Two bolts per seatpost pull a saddle clamp shut, and their angle changes whenever the rider alters the tilt. Each needs a nut that follows it: 60,000 a year.

The nut lies in the aluminium clamp plate, in a half-round seat 12 mm across whose axis is level with the plate's top. The seat is straight for 11 mm along that axis. Below it the bolt passes through a hole 7 mm wide, and 8 mm long in the direction of the axis. The bolt is M5, class 10.9, and leans up to 10° about the seat's axis. Apart from the bolt's tip, nothing should stand more than 2 mm above the plate.

The pull is 5 kN when tightened, and up to 7.1 kN on the front bolt with a heavy rider sitting far back. Water and salt reach it.

A half barrel turns in its seat as the bolt leans, and its flat top stays within about 1 mm of the plate's top. I make it 11.9 mm across, 0.1 mm under the seat, and 11 mm long.

The danger is bending over the 8 mm hole, so the nut is short and wide and bears close beside the bolt. About 75 mm² is left in contact, which gives 67 MPa on the aluminium at 5 kN. The thread is 5.95 mm long, 1.2 diameters.

The steel is 42CrMo4, turned from bar, milled to half, drilled and tapped in one holding, then hardened, tempered and zinc flake coated. I estimate 610 MPa beside the thread at 7.1 kN, against a yield of about 1,080 MPa. The edge where the thread breaks out of the round side may pass yield by some 6% there. I accept that, as the section around it holds.

CAD program (CadQuery, mm):

```python
"""Swivel nut."""

import cadquery as cq

THREAD = 5
NUT_SEAT = 12
NUT_L = 11
NUT_D, NUT_CHAMFER = NUT_SEAT - 0.1, 0.4

nut = (
    cq.Workplane("XZ")
    .circle(NUT_D / 2)
    .extrude(NUT_L / 2, both=True)
    .faces("|Y")
    .edges()
    .chamfer(NUT_CHAMFER)
)

upper_half = cq.Workplane("XY").box(
    2 * NUT_D, 2 * NUT_L, NUT_D, centered=(True, True, False)
)
thread_hole = cq.Workplane("XY").circle(THREAD / 2).extrude(-NUT_D)

result = nut.cut(upper_half).cut(thread_hole)
```
